The rear end of a servo motor needs a housing for bearing, resolver and connectors. Datum: its joint with the stator housing, distances rearward; x sideways, y up from the axis.

- Stator housing: 104 mm square, 93 mm bore, M5 threads at (±45, ±27.5), 4 mm dowel at (27.5, -45).
- Potted winding in that bore: fills it up to 9.8 mm ahead of the joint; a nose 85.6 mm across goes on to 0.7 mm ahead.
- Bearing 47 × 14 from 0.5 mm, free to slide, with a 2.2 mm spring behind; 610 N radial.
- Resolver 52 mm across, front at 19.2 mm, rim 3 mm; turned to zero, then clamped.
- Connector feet 25.5 mm square at y = 52, x = ±17.5, 20.5 mm back; M3 on a 19.8 mm square.
- Cover joint at 41.5 mm: 92.95 mm spigot, M3 at (±27.5, ±45).
- Leads pass at 38 mm radius, at 60°, 90°, 120° and 150°.
- M8 keys pass along the corners, 65 mm out.
- An earth lead ends here. 120 °C, IP65; 5,000 a year.

Everything hangs on a 4 mm bulkhead with a hub in its middle, so I cast it in A356 in a metal die and turn the fits from both ends. Windows in the bulkhead let the leads through.

The M5 heads sit in 9.5 mm counterbores that reach 32.25 mm from the centre line. A panel 65 mm wide would leave a quarter of a millimetre beside them, so the panels widen to 72 mm just behind the joint. These shoulders are the thickest metal, and each needs a riser on the rear face, sawn off later.

The bearing slides in a 47.02 mm seat, where a groove takes an O-ring that keeps its ring from creeping round. The resolver turns in a 52.05 mm pilot, with three M3 threads beside it for clamps. The top is milled flat at 52 mm. Its M3 threads are blind, so no water gets in through them. A boss with an M4 thread takes the earth lead.

CAD program (build123d, mm):

```python
"""Rear housing. z runs forward along the shaft's axis, so rearward is -z; the joint with the stator housing lies at z = -157."""

import functools
import math
from build123d import *

FLANGE = 108
RIB = 3
BODY, PANEL, NOTCH_R, EDGE_R = 104, 65, 8, 2
HOUSING_END, RAMP_END, REAR_END, COVER_END = -157, -163.5, -198.5, -202.5
REAR_PANEL = 72
REAR_TAPER = 1  # draft: the rear end is so much narrower
REAR_BORE = 93
TIE_A, TIE_B = 45, 27.5  # the housing screws lie in the shoulders of the four panels
REAR_TIES = [(x, y) for x in (-TIE_A, TIE_A) for y in (-TIE_B, TIE_B)]
COVER_TIES = [(y, x) for x, y in REAR_TIES]
TIE_CLEAR = 5.5
SINK_D = 9.5
REAR_SEAT = -163
DOWEL_L = 10
DOWEL_CLEAR = 4.2
DOWEL_DEEP = 6
REAR_DOWEL = (TIE_B, -TIE_A)
SPIGOT_H, COVER_SPIGOT, SPIGOT_WALL, SPIGOT_PLAY = 9, 5, 3, 0.05  # an end shield is piloted over 5 beyond its O-ring
GROOVE_AT = 2.5
GROOVE_W = 2
GROOVE_DEEP = 1.2
LEAD_IN = 0.5
BULKHEAD_Z, HUB_D, HUB_HOLE = -161, 57, 38
REAR_RIBS, REAR_RIB_END = (210, 300, 345), -169
WINDOW_D = 8
PAD_W, PAD_END, PAD_STOCK = 62, -192, 1.5
WIRE_WAY_DEEP = 16
COVER_SEAM = 0.3
SMALL_D = 3
SMALL_DRILL = 2.5
COVER_THREAD, COVER_HOLE = 7, 8  # depths of the thread and of its core hole
CLAMP_THREAD, CLAMP_HOLE = 7.5, 9
FOOT_THREAD = 4.6
FOOT_HOLE = 5.4
EARTH_RADIUS = 38
EARTH_Z = -171
EARTH_BOSS = 9
EARTH_D = 4
EARTH_DRILL = 3.3
EARTH_THREAD = 8
EARTH_HOLE = 10
STOCK = 1
CAST_DRAFT, CAST_R = 1.5, 1.5
REAR_BEARING, REAR_BEARING_Z = (20, 47, 14, 28.6, 39), -157.5  # 6204, sliding
REAR_BEARING_BACK = REAR_BEARING_Z - REAR_BEARING[2]
BEARING_SLIDE = 0.02
CREEP_Z, CREEP_GROOVE = REAR_BEARING_Z - 4, 49.6  # an O-ring keeps the sliding ring from creeping round
WAVE_HIGH = 2.2
WAVE_SEAT = REAR_BEARING_BACK - WAVE_HIGH
PHASE_LEAD = 38
TERMINAL_ANGLES = (90, 120, 150)
SENSOR_ANGLE = 60
RESOLVER_D = 52
RESOLVER_Z = -176.2
RESOLVER_RIM = 3
HUB_END = RESOLVER_Z - RESOLVER_RIM
CLAMP_ANGLES = (15, 135, 255)
CLAMP_AT = 31
CLAMP_D = 8
CLAMP_HEEL, CLAMP_RELIEF = 33.7, 0.3  # each clamp bridges from a land at this radius to the resolver's rim
PLUG_Z, PLUG_X = -177.5, 17.5
FOOT_HOLES = 19.8
WIRE_WAY = 17
DOWN = (Align.CENTER, Align.CENTER, Align.MAX)


def polar(radius, angle):
    return radius * math.cos(math.radians(angle)), radius * math.sin(math.radians(angle))


def tan(angle):
    return math.tan(math.radians(angle))


def outline(corners, plane=Plane.XY):
    """A sketch through corners; a third number rounds that corner."""
    with BuildSketch(plane) as sketch:
        with BuildLine():
            Polyline(*[corner[:2] for corner in corners], close=True)
        make_face()
        for corner in corners:
            if len(corner) == 3:
                fillet(sketch.vertices().sort_by_distance(corner[:2])[0], corner[2])
    return sketch.sketch


def half_section(corners):
    """Corners as (radius, z), to revolve about z."""
    return outline(corners, Plane.XZ)


def annulus(inner, outer, z=0):
    with BuildSketch(Plane.XY.offset(z)) as sketch:
        Circle(outer)
        Circle(inner, mode=Mode.SUBTRACT)
    return sketch.sketch


def circles(places, diameter, z):
    with BuildSketch(Plane.XY.offset(z)) as sketch:
        with Locations(*places):
            Circle(diameter / 2)
    return sketch.sketch


def tapped_hole(diameter, drill, thread, depth):
    """A blind thread or reamed seat with the drill's point, down from z = 0."""
    with BuildPart() as hole:
        point = depth + drill / 2 / tan(70)
        revolve(half_section([(0, 0), (diameter / 2, 0), (diameter / 2, -thread), (drill / 2, -thread), (drill / 2, -depth), (0, -point)]), Axis.Z)
    return hole.part


def dowel_hole(diameter, depth):
    """A drilled blind hole, down from z = 0."""
    with BuildPart() as hole:
        revolve(half_section([(0, 0), (diameter / 2, 0), (diameter / 2, -depth), (0, -depth - diameter / 2 / tan(70))]), Axis.Z)
    return hole.part


def body_corners(width, panel):
    """The square with a recess along each corner, for the mounting bolts."""
    a, b = width / 2, panel / 2
    quarter = [(a, b, EDGE_R), (b, b, NOTCH_R - (panel - PANEL) / 2), (b, a, EDGE_R)]  # the recess's arc keeps its centre
    return [(x * c - y * s, x * s + y * c, r) for c, s in ((1, 0), (0, 1), (-1, 0), (0, -1)) for x, y, r in quarter]


def body_section(width, panel, z):
    return outline(body_corners(width, panel), Plane.XY.offset(z))


def rim_at(part, z):
    """The outer edges of the largest flat face at that z."""
    return part.faces().filter_by(Plane.XY).filter_by_position(Axis.Z, z - 0.01, z + 0.01).sort_by(SortBy.AREA)[-1].outer_wire().edges()


def spigot_profile(bore, face, way, length):
    """A spigot from its root on the joint face to its tip, with the groove for an O-ring."""
    r, floor = (bore - SPIGOT_PLAY) / 2, bore / 2 - GROOVE_DEEP
    near, far = GROOVE_AT - GROOVE_W / 2, GROOVE_AT + GROOVE_W / 2
    steps = [(r, 0), (r, near), (floor, near), (floor, far), (r, far), (r, length - LEAD_IN), (r - LEAD_IN, length)]
    return [(x, face + way * z) for x, z in steps]


def joint_cut(bore, face, way, length):
    """What the lathe takes from a joint face and its spigot."""
    tip, past = face + way * length, face + way * (length + 2)
    inside = bore / 2 - SPIGOT_WALL - 1
    return half_section([(FLANGE, face), *spigot_profile(bore, face, way, length), (inside, tip), (inside, past), (FLANGE, past)])


DOWEL_OUT = DOWEL_L - DOWEL_DEEP
CLAMPS = [polar(CLAMP_AT, a) for a in CLAMP_ANGLES]
EARTH_AT = polar(EARTH_RADIUS, REAR_RIBS[0])
WINDOWS = [polar(PHASE_LEAD - 0.5, a) for a in (SENSOR_ANGLE, *TERMINAL_ANGLES)]
FOOT_SCREWS = [(x, y) for x in (-FOOT_HOLES / 2, FOOT_HOLES / 2) for y in (-FOOT_HOLES / 2, FOOT_HOLES / 2)]
PADS = [Plane((x, BODY / 2, PLUG_Z), x_dir=(0, 0, 1), z_dir=(0, 1, 0)) for x in (-PLUG_X, PLUG_X)]


@functools.cache
def rear_casting():
    slope = tan(CAST_DRAFT)
    face, tip, end, hub_end = HOUSING_END + STOCK, HOUSING_END + SPIGOT_H + STOCK, REAR_END - STOCK, HUB_END - STOCK
    room, spigot, wall = REAR_BORE / 2 - STOCK, REAR_BORE / 2 + STOCK, REAR_BORE / 2 - SPIGOT_WALL
    seat, pilot, hole = REAR_BEARING[1] / 2 - STOCK, RESOLVER_D / 2 - STOCK, HUB_HOLE / 2
    with BuildPart() as casting:
        loft([body_section(BODY - 0.3, PANEL - 0.6, face), body_section(BODY, REAR_PANEL, RAMP_END),
              body_section(BODY - REAR_TAPER, REAR_PANEL - REAR_TAPER, end)], ruled=True)
        revolve(half_section([(0, face), (spigot + 0.2, face), (spigot, tip), (0, tip)]), Axis.Z)
        # hollow in front, bearing hub, and the room for the resolver
        revolve(half_section([
            (0, tip), (wall + 0.5, tip), (wall, HOUSING_END, CAST_R), (seat, HOUSING_END), (seat - 16 * slope, WAVE_SEAT + STOCK, CAST_R),
            (hole, WAVE_SEAT + STOCK), (hole + 0.2, RESOLVER_Z - STOCK), (pilot - 0.2, RESOLVER_Z - STOCK, CAST_R), (pilot, hub_end),
            (HUB_D / 2, hub_end), (HUB_D / 2 + 19 * slope, BULKHEAD_Z, CAST_R), (room - 38 * slope, BULKHEAD_Z, CAST_R),
            (room, end), (0, end)]), Axis.Z, mode=Mode.SUBTRACT)
        extrude(circles(CLAMPS, CLAMP_D + 1, BULKHEAD_Z + 1), amount=hub_end - BULKHEAD_Z - 1, taper=CAST_DRAFT)
        extrude(circles([EARTH_AT], EARTH_BOSS + 0.5, BULKHEAD_Z + 1), amount=EARTH_Z - STOCK - BULKHEAD_Z - 1, taper=CAST_DRAFT)
        with BuildSketch(Plane.XY.offset(BULKHEAD_Z + 1)):
            with Locations(*[Rot(0, 0, a) * Pos((HUB_D / 2 + room) / 2, 0) for a in REAR_RIBS]):
                Rectangle(room - HUB_D / 2 + 3, RIB + 0.5)
        extrude(amount=REAR_RIB_END - BULKHEAD_Z - 1, taper=2 * CAST_DRAFT)
        extrude(circles(WINDOWS, WINDOW_D, HOUSING_END), amount=BULKHEAD_Z - HOUSING_END - 1, taper=-2 * CAST_DRAFT, mode=Mode.SUBTRACT)
        # pad for the two receptacles
        with BuildSketch(Plane.XY.offset(RAMP_END)):
            with Locations((0, BODY / 2 + PAD_STOCK)):
                Rectangle(PAD_W + 1, 5, align=(Align.CENTER, Align.MAX))
        extrude(amount=PAD_END - RAMP_END, taper=1)
    return casting.part


def hub_face(pilot):
    """From the land under the clamps' heels, across the relief, into the resolver's pilot."""
    relief = HUB_END + CLAMP_RELIEF
    return [(CLAMP_HEEL, HUB_END), (CLAMP_HEEL - CLAMP_RELIEF, relief), (pilot + LEAD_IN, relief), (pilot, relief + LEAD_IN)]


seat, pilot, room = (REAR_BEARING[1] + BEARING_SLIDE) / 2, (RESOLVER_D + SPIGOT_PLAY) / 2, REAR_BORE / 2
with BuildPart() as housing:
    add(rear_casting())
    revolve(joint_cut(REAR_BORE, HOUSING_END, 1, SPIGOT_H), Axis.Z, mode=Mode.SUBTRACT)
    # bearing seat
    revolve(half_section([(0, HOUSING_END), (seat + LEAD_IN, HOUSING_END), (seat, HOUSING_END - LEAD_IN), (seat, WAVE_SEAT), (0, WAVE_SEAT)]),
            Axis.Z, mode=Mode.SUBTRACT)
    extrude(annulus(seat - 1, CREEP_GROOVE / 2, CREEP_Z), amount=GROOVE_W / 2, both=True, mode=Mode.SUBTRACT)
    # resolver pilot, hub face, the cover's seat and the rear face
    revolve(half_section([
        (0, RESOLVER_Z), (pilot, RESOLVER_Z), *hub_face(pilot)[::-1], (CLAMP_AT + CLAMP_D, HUB_END),
        (CLAMP_AT + CLAMP_D, REAR_END + COVER_SPIGOT + 1), (room, REAR_END + COVER_SPIGOT + 1), (room, REAR_END + 1.5), (room + LEAD_IN, REAR_END),
        (FLANGE, REAR_END), (FLANGE, COVER_END), (0, COVER_END)]), Axis.Z, mode=Mode.SUBTRACT)
    chamfer(rim_at(housing.part, REAR_END), COVER_SEAM)
    extrude(circles(REAR_TIES, SINK_D, REAR_END), amount=REAR_SEAT - REAR_END, mode=Mode.SUBTRACT)
    extrude(circles(REAR_TIES, TIE_CLEAR, REAR_SEAT), amount=HOUSING_END - REAR_SEAT, mode=Mode.SUBTRACT)
    with Locations((*REAR_DOWEL, HOUSING_END)):
        add(dowel_hole(DOWEL_CLEAR, DOWEL_OUT + 0.5), mode=Mode.SUBTRACT)
    extrude(circles([EARTH_AT], EARTH_BOSS + 1, EARTH_Z), amount=-2, mode=Mode.SUBTRACT)
    with Locations(*[(*at, REAR_END) for at in COVER_TIES]):
        add(tapped_hole(SMALL_D, SMALL_DRILL, COVER_THREAD, COVER_HOLE), rotation=(180, 0, 0), mode=Mode.SUBTRACT)
    with Locations(*[(*at, HUB_END) for at in CLAMPS]):
        add(tapped_hole(SMALL_D, SMALL_DRILL, CLAMP_THREAD, CLAMP_HOLE), rotation=(180, 0, 0), mode=Mode.SUBTRACT)
    with Locations((*EARTH_AT, EARTH_Z)):
        add(tapped_hole(EARTH_D, EARTH_DRILL, EARTH_THREAD, EARTH_HOLE), rotation=(180, 0, 0), mode=Mode.SUBTRACT)
    # the pad, milled flat, with a wire way and four threads under each foot
    with Locations((0, BODY / 2, PLUG_Z)):
        Box(BODY, 2 * PAD_STOCK, BODY, align=(Align.CENTER, Align.MIN, Align.CENTER), mode=Mode.SUBTRACT)
    with Locations(*PADS):
        Cylinder(WIRE_WAY / 2, WIRE_WAY_DEEP, align=DOWN, mode=Mode.SUBTRACT)
        with Locations(*FOOT_SCREWS):
            add(tapped_hole(SMALL_D, SMALL_DRILL, FOOT_THREAD, FOOT_HOLE), mode=Mode.SUBTRACT)

result = housing.part
```
